Five cables run from a fixed deck to a motor that travels 55 mm down through it. They need a support on which their loop can roll without kinking.

Datum: the motor's axis and the deck's top face, in mm.

- Cables: three of Ø1.8, one Ø2.5, one Ø2, side by side on a flat face at x = -58.5 that looks toward the motor, centred on y = -7.
- With the motor up, the loop leaves this face at z = 50. It comes down by half the motor's travel.
- The cables must be held below the loop, with ties 2.5 wide.
- The deck has M3 threads at (-51, -11) and (-51, -3).
- A post, 5.5 across flats, stands at (-57, -19).
- Load: a few newtons from the cables, at every stroke.
- 1,000 a year, under a closed cover.

A flat face standing on a foot is a bent strip, and the load is only a few newtons. So I cut it by laser from 1.5 mm 5052-H32, which bends without cracking, and fold it once with 1.5 mm inside radius.

The upright is 50 mm high because the loop starts there. When the motor is down, the loop has come down by 27.5 mm, to 22.5. The ties therefore sit at 15 and 21 mm, and the upper one ends at 22.25, just below the rolling part.

The strip is 15 mm wide for about 11 mm of cables, and stays 1.3 mm clear of the post. At each tie both edges have a notch 3 mm wide and 1.5 deep, so the ties can't slide up.

The foot reaches toward the motor, to x = -47, with two 3.4 mm holes. Two screws side by side keep the strip from turning.

The part in build123d (millimetres):

```python
"""Cable guide. The cables are tied to it side by side, and their loop rolls up and down its face."""

from build123d import *

CLEAR = {2: 2.4, 2.5: 2.9, 3: 3.4, 4: 4.5, 6: 6.6}
LOOP_X, LOOP_Y, LOOP_W, LOOP_H, LOOP_T, LOOP_FOOT = -58.5, -7, 15, 50, 1.5, 11.5  # the bent strip that the cable loop rolls on
LOOP_SCREWS = [(-51, LOOP_Y - 4), (-51, LOOP_Y + 4)]
LOOP_TIES = (15, 21)
LOOP_NOTCH = 1.5
TIE_W = 2.5


def patch(x0, x1, y0, y1, radius=0):
    with BuildSketch() as shape:
        with Locations(((x0 + x1) / 2, (y0 + y1) / 2)):
            RectangleRounded(x1 - x0, y1 - y0, radius) if radius else Rectangle(x1 - x0, y1 - y0)
    return shape.sketch


def layer(shape, z0, z1, mode=Mode.ADD):
    """Adds or cuts a flat shape between two heights."""
    extrude(shape.moved(Location((0, 0, z0))), amount=z1 - z0, dir=(0, 0, 1), mode=mode)


def loop_strip(start, end, holes=(), notches=()):
    """A length of the cable guide's strip, x along it, with its screw holes and the notches for its ties."""
    with BuildSketch() as strip:
        add(patch(start, end, LOOP_Y - LOOP_W / 2, LOOP_Y + LOOP_W / 2))
        for x in notches:
            with Locations((x, LOOP_Y - LOOP_W / 2), (x, LOOP_Y + LOOP_W / 2)):
                Rectangle(TIE_W + 0.5, 2 * LOOP_NOTCH, mode=Mode.SUBTRACT)
        for at in holes:
            with Locations(at):
                Circle(CLEAR[3] / 2, mode=Mode.SUBTRACT)
    return strip.sketch


t, bend = LOOP_T, LOOP_X + LOOP_T
with BuildPart() as guide:
    layer(loop_strip(bend, LOOP_X + LOOP_FOOT, LOOP_SCREWS), 0, t)
    extrude(loop_strip(2 * t, LOOP_H, notches=LOOP_TIES).moved(Location((LOOP_X, 0, 0), (0, -90, 0))), amount=t)
    revolve(patch(bend, bend + t, LOOP_Y - LOOP_W / 2, LOOP_Y + LOOP_W / 2).moved(Location((bend, 0, -bend), (0, -90, 0))), Axis((bend, 0, 2 * t), (0, 1, 0)), 90)

result = guide.part
```
